In a gramophone's soundbox this part turns the needle's vibration into sound. The datum is the plane in which its edge is held.

- The housing has a round recess, 48 mm across. Two rubber rings, 47.6 mm outside and 42 mm inside, grip the edge from both sides and seal it.
- The middle is driven by a 3 mm round foot, whose flat face lies 1 mm behind the datum. An M1.6 screw from behind clamps the part to the foot.
- The middle moves by up to about 0.1 mm each way, at up to several thousand cycles a second.
- The middle should move as one piece and return by its own spring; the edge must let it move.
- The housing's floor lies 2.75 mm behind the datum, with a 17 mm hole in its middle.
- Dry air; 10,000 a year.

At these frequencies mass costs loudness, so the part must be very light yet stiff in the middle. I press it from 0.1 mm aluminium 1050-H14 foil.

Shape gives the stiffness that the foil lacks. A flat seat, 6 mm across, lies 1 mm back to meet the foot. From there a shallow cone rises to 20 mm diameter and carries the push outwards without folding. Round it runs one ring-shaped groove, 0.5 mm deep, between 20 and 32 mm diameter. Outside that the foil is flat and can flex.

The outside diameter is 47.6 mm, 0.2 mm clear of the recess all round, so the foil touches only rubber. The rings grip its outer 2.8 mm. A 1.7 mm hole in the middle passes the M1.6 screw. The bends are soft, with radii of about 2 mm, so that the thin foil doesn't tear in the press.

The model, in OpenSCAD:

```openscad
// Diaphragm.

$fn = 240;

RECESS_D = 48;
FOIL = 0.1;
DIAPHRAGM = [[0, -1], [3, -1], [10, 0], [13, -0.5], [16, 0], [RECESS_D / 2 - 0.2, 0]];

function normal(along) = [-along.y, along.x];

function turned(along, angle) = along * cos(angle) + normal(along) * sin(angle);

// a bend as (point, direction) pairs along its arc
function bend(corner, u, v, radius) =
    let (
        angle = atan2(cross(u, v), u * v),
        setback = radius * tan(abs(angle) / 2),
        arm = radius * sign(angle),
        centre = corner - u * setback + normal(u) * arm,
        steps = max(2, ceil(abs(angle) * $fn / 360))
    )
    [for (i = [0 : steps])
        let (along = turned(u, angle * i / steps))
        [centre - normal(along) * arm, along]];

// The section of a sheet of thickness t along a flat path of (point, direction) pairs.
module band(path, t) {
    last = len(path) - 1;
    lower = [for (p = path) p[0] - normal(p[1]) * t / 2];
    upper = [for (i = [last : -1 : 0]) path[i][0] + normal(path[i][1]) * t / 2];
    polygon(concat(lower, upper));
}

// The section of a sheet whose middle runs through points, bent at an inside radius r.
module folded(points, t, r) {
    radius = r + t / 2;
    last = len(points) - 1;
    runs = [for (i = [0 : last - 1])
        let (run = points[i + 1] - points[i])
        run / norm(run)];

    path = [
        [points[0], runs[0]],
        for (i = [1 : last - 1]) each bend(points[i], runs[i - 1], runs[i], radius),
        [points[last], runs[last - 1]]
    ];
    band(path, t);
}

// A round pressing about z whose middle runs through (r, z) points.
module shell(points, t, r) {
    rotate_extrude()
        folded(points, t, r);
}

module bore() {
    cylinder(h = 10, r = 0.85, center = true);
}

difference() {
    shell(DIAPHRAGM, FOIL, 2);
    bore();
}
```
